One of four upright plates in a breaker's welded frame, at x -40; 1,500 a year. y runs back from the truck's front face, z up.
- Room: y 11 to the back wall's inner face at 168, which slopes backward below z 271; z 55 (sill) to 482 (roof).
- Bearing housings with 43.8 mm spigots, 4 long, at (y 136, z 176) and (85, 395).
- 16 mm pivots at (138, 342) and (30, 72), in line with a twin plate 80 mm away. The first puts up to 3.3 kN on this plate. The pins' heads lie against this plate, and under each head a groove 1.4 mm wide runs round the pin, inside the hole.
- A 10 × 20 bar passes at y 100 to 110, z 284 to 304, and brings 1.1 kN.
- Release bracket: M5 at (62, 281) and (84, 237).
- Rotary switch: 6 mm shaft at (36, 403), M4 screws 15 above and below.
- Rectifier screw M5 at (32, 325); grommet for a 20 mm hole at (149, 464).
- It is welded to the sill and the wall, which may be slotted.

A flat plate carries all of this in its own plane, so it needs no bends. It is laser cut from 4 mm S235, matching the length of the housings' spigots. At the loaded pivot the pin's groove leaves 2.6 mm of the thickness to bear, and the pressure is 3,300 / (16 × 2.6) = 79 MPa, a third of the steel's yield strength of 235 MPa.

The housings' holes are 44, giving the spigots 0.2 mm of play for welding; the bearing seats are bored afterwards. The pivot holes are also left small and reamed to 16 together with the twin plate, because welding would pull finished holes out of line.

Two tabs, 20 long and 2.5 high, at z 300 and 440 enter slots in the back wall and locate the plate before welding. The bar gets a closed window with 0.1 mm round it, so the weld only has to fix it. The switch's shaft has a 10 mm hole and does not rub. The rectifier's hole is tapped in the plate, which leaves the far side clear.

CAD program (CadQuery, mm):

```python
"""Trip plate. x = 0 is the middle of its thickness, which stands at x -40 in the breaker; y and z are the breaker's."""

import math
import cadquery as cq

SIDES = (-1, 1)
SHEET = 3
CLEAR = {3: 3.4, 4: 4.5, 5: 5.5, 6: 6.6, 8: 9, 10: 11, 12: 13.5, 16: 17.5}
WELD_PLAY = 0.2
TRAY_TOP = 48
ROOF_Z = 485
WALL_Y, KNEE_Z, DECK_Y, DECK_Z = 171, 271, 217, 120
PLATE_T = 4
PLATE_FRONT = 12
SILL_TOP = TRAY_TOP + SHEET + PLATE_T
WIRE_HOLE, GROMMET = (149, 464), (20, 13, 23)  # hole, bore, flange
TAB_L = 20
TAB_H = 2.5
PLATE_TAB_ZS = (300, 440)
BUTTON_Z = 271
PIVOT_D = 16
HOUSING_SEAT = 44
MAIN = (136, 176)
LEVER = (138, 342)
CAM = (85, 395)
RACK_STOP = (30, 72)
RELEASE_BOLTS = [(62, 261), (84, 305)]
RELEASE_STEP = (100, 258)
LATCH_BAR_SECTION = (10, 20, 1)  # deep, high, corner
LATCH_BAR = (RELEASE_STEP[0], 2 * BUTTON_Z - RELEASE_STEP[1])
FLAG = (36, 403)
AUX_SCREW = 15
RECTIFIERS = [(32, 228), (32, 325), (32, 192)]  # of closing coil, trip coil and motor, each on the middle plate beside its load


def each(centres, diameter):
    return [(centre, diameter) for centre in centres]


def slope_y(z, depth):
    """The sloping wall at a height, so deep under its outer face."""
    lean = math.atan2(DECK_Y - WALL_Y, KNEE_Z - DECK_Z)
    return WALL_Y + (KNEE_Z - z) * math.tan(lean) - depth / math.cos(lean)


def knee(depth):
    return (WALL_Y - depth, KNEE_Z - depth * math.tan(math.atan2(DECK_Y - WALL_Y, KNEE_Z - DECK_Z) / 2))


holes = (
    [(CAM, HOUSING_SEAT), (LEVER, PIVOT_D), (RACK_STOP, PIVOT_D), (FLAG, 10), (WIRE_HOLE, GROMMET[0]), (RECTIFIERS[1], 5)]
    + each([(y, 2 * BUTTON_Z - z) for y, z in RELEASE_BOLTS], CLEAR[5])
    + each([(FLAG[0], FLAG[1] + s * AUX_SCREW) for s in SIDES], CLEAR[4])
)

back, top = WALL_Y - SHEET, ROOF_Z - SHEET
plate = (
    cq.Workplane("YZ")
    .polyline([
        (PLATE_FRONT, SILL_TOP),
        (100, SILL_TOP),
        (122, 108),
        (slope_y(140, SHEET), 140),
        knee(SHEET),
        (back, top - 6),
        (back - 6, top),
        (PLATE_FRONT, top),
    ])
    .close()
    .extrude(PLATE_T / 2, both=True)
)
for (y, z), radius in [((100, SILL_TOP), 10), ((122, 108), 20), (knee(SHEET), 6)]:
    plate = plate.edges("|X").edges(cq.selectors.NearestToPointSelector((0, y, z))).fillet(radius)

tabs = (
    cq.Workplane("YZ")
    .pushPoints([(back + TAB_H / 2, z) for z in PLATE_TAB_ZS])
    .rect(TAB_H, TAB_L)
    .extrude(PLATE_T / 2, both=True)
)
plate = plate.union(tabs)

for centre, diameter in [(MAIN, HOUSING_SEAT)] + holes:
    plate = plate.cut(cq.Workplane("YZ").moveTo(*centre).circle(diameter / 2).extrude(PLATE_T, both=True))

(y, z), (deep, high, _) = LATCH_BAR, LATCH_BAR_SECTION
plate = plate.cut(
    cq.Workplane("YZ")
    .moveTo(y + deep / 2, z + high / 2)
    .rect(deep + WELD_PLAY, high + WELD_PLAY)
    .extrude(PLATE_T, both=True)
)

result = plate
```
